On a cable machine, the two pulleys at the outlet sit in a housing that swings to follow the user's pull. This part carries the housing's upright pivot. Distances are from the front face of the sliding sleeve on which it sits.

- Sleeve: 60 mm wide, flat in front.
- Pivot: M10 bolt, upright, 23 mm in front of the face. The cable comes down on this line, so the distance is fixed.
- Housing: 65 mm high at the pivot over its bush flanges, which are 18 mm across; the pivot tube is 22 mm thick. Allow 1 mm of end play and 90 degrees of swing each way.
- Worst load: the handle pulled straight up, which lifts the housing with 690 N along the pivot.
- 3,000 a year.

Holding a pivot at both ends calls for a fork, and a single bent U gives two legs with no weld between them. It is 66 mm wide inside: the housing plus its play.

The lift of 690 N acts on the upper leg, 19 mm from the web. On a leg 30 mm wide and 4 mm thick that is 690 × 19 / 80 = 164 MPa, within S235. At 3 mm the lever would grow to 20 mm and the stress to 690 × 20 / 45 = 307 MPa, past yield unless the bolt shared the load with the lower leg.

The legs end in a 15 mm round about the 11 mm hole, so that no corner stands in the way of the swinging housing. The inside bends have a 4 mm radius and end well before the bush flange, which starts 10 mm from the web.

The part is laser cut, bent on the press brake, welded to the sleeve by its web and powder coated.

CAD program (OpenSCAD, mm):

```openscad
/*
Swivel bracket, drawn lying on its web: x runs along the pivot and z points forward.

The sleeve's front face is at z = -4; SWIVEL_Y counts from the middle of the sleeve.
*/

$fn = 96;

PLATE = 4;
BOLT_HOLE = 11;
SLEEVE = 60;
SWIVEL_Y = -53;
SWIVEL_GAP = 66;

eps = 0.01;

// A rectangle from y = bottom to y = top with its two lower corners rounded.
module round_bottom(width, bottom, top, r) {
    hull() {
        for (side = [-1, 1])
            translate([side * (width / 2 - r), bottom + r])
                circle(r = r);
        translate([-width / 2, bottom + r])
            square([width, top - bottom - r]);
    }
}

// A U whose legs end in a round about one bolt hole.
module clevis(inside, hole, width, t) {
    r = width / 2;
    top = hole + width;

    intersection() {
        // the U, seen from the side
        rotate([90, 0, 0])
            linear_extrude(2 * width, center = true)
                difference() {
                    round_bottom(inside + 2 * t, -t, top, 2 * t);
                    // the inside of the web is on z = 0, bent at a radius of one thickness
                    round_bottom(inside, 0, top + eps, t);
                }

        // the outline of the legs, seen along the pivot
        rotate([90, 0, 90])
            linear_extrude(inside + 2 * t + 2 * eps, center = true)
                difference() {
                    union() {
                        translate([-r, -t - eps])
                            square([width, hole + t + eps]);
                        translate([0, hole])
                            circle(r = r);
                    }
                    translate([0, hole])
                        circle(d = BOLT_HOLE);
                }
    }
}

clevis(SWIVEL_GAP, -SWIVEL_Y - SLEEVE / 2 - PLATE, 30, PLATE);
```
